Design the guide for a 19.02 mm hard-chromed piston rod that slides at up to 500 mm/s, greased, in a small air cylinder; an outside guide takes the load's side forces. Taking the aluminium head's outer face as zero, the guide sits in a 27 mm bore that runs from a shoulder at 4.3 mm to 11.6 mm, and it must also shut in a rod seal whose 23.81 mm pocket ends at that shoulder. At the end of its stroke the piston comes to 11.6 mm, with a central relief 28.5 mm across whose floor is at 13.7 mm. The shop needs 2,000 a year.

With no room to lengthen the head, I use the piston's relief for extra guide length. At 9 mm long the bush ends 13.3 mm from the head's outer face, 1.7 mm beyond its seat and 0.4 mm short of the relief's floor. Its outside, 27.07 mm, is a press fit with 0.07 mm of interference, so it needs no other fastening and keeps the seal in its pocket.

Pressing closes the bore, by an estimated 0.04 mm. I therefore bore it to 19.11 mm, which should leave 0.05 mm of play on the rod. Phosphor bronze runs well against hard chrome with grease. Outside and bore are turned in one chucking so that they share an axis, and the bush is faced to length in a second. All four edges have 0.3 mm chamfers, which lead it into the seat and the rod into the bore.

The model, in build123d:

```python
"""Rod bush. z = 0 is the end on the seat's shoulder, 4.3 mm from the head's outer face; z runs towards the piston."""

from build123d import *

EDGE = 0.3  # chamfer on rims and mouths
ROD_SIZE = 19.05  # nominal; the chromed rod measures 19.02
BUSH_SEAT_D = 27
BUSH_D = BUSH_SEAT_D + 0.07  # press fit
BUSH_BORE = ROD_SIZE + 0.06  # pressing closes it by 0.04, which leaves 0.05 of play
BUSH_L = 9
BASE = (Align.CENTER, Align.CENTER, Align.MIN)

with BuildPart() as bush:
    Cylinder(BUSH_D / 2, BUSH_L, align=BASE)
    Hole(BUSH_BORE / 2)
    chamfer(bush.edges().filter_by(GeomType.CIRCLE), EDGE)

result = bush.part
```
